A gripper for pallet layers hangs its two side plates from a steel beam. Posts in the corners between beam and plates keep the plates from swaying. Heights are measured down from the tool face.

- The beam's web, at right angles to the side plate, reaches from 25 to 115 mm down.
- The post stands against the web's outer face and the side plate's inner face. The plate is solid for 45 mm beyond the web.
- A guide begins 576 mm down.
- A moving plate comes within 58 mm of the side plate.
- Sideways force up to 900 N per post, near its lower end.
- The side plate must come off for service.
- 800 a year.

Sway is bending across the side plate, so the bar's depth belongs in that direction. A flat bar of 50 x 15 mm has its 50 mm pointing inward, 8 mm clear of the moving plate. Only 15 mm lies along the side plate.

It is 540 mm long. The top 90 mm lie against the web and are welded there, and the lower end stops 11 mm above the guide.

The lowest fixing is 430 mm below the web. There 900 N bends the bar with 387 N m, which gives 62 MPa and about 0.7 mm of movement. Mild steel does that, and it welds well.

Three M8 threads, 20 mm deep and 160 mm apart, hold the side plate, so it can be unscrewed. They are tapped in a jig once the post is welded to the beam, because the weld would pull finished holes out of line. Otherwise the bar is only sawn.

The part in CadQuery (millimetres):

```python
"""Side post. The origin is the bar's middle, 295 mm below the tool face; Y points up and Z toward the side plate."""

import cadquery as cq

PITCH = 1.25

POST_SIZE = (15, 540, 50)
POST_SCREWS = (-250, -90, 70)

d, deep = 8, 20
r = d / 2
core, drilled = r - PITCH / 2, deep + 3 * PITCH

cutter = (
    cq.Workplane("XZ")
    .polyline([(0, 0), (r, 0), (r, -deep), (core, -deep), (core, -drilled), (0, -drilled - 0.6 * core)])
    .close()
    .revolve(360, (0, 0, 0), (0, 1, 0))
)

post = cq.Workplane("XY").box(*POST_SIZE)
for y in POST_SCREWS:
    post = post.cut(cutter.translate((0, y, POST_SIZE[2] / 2)))

result = post
```
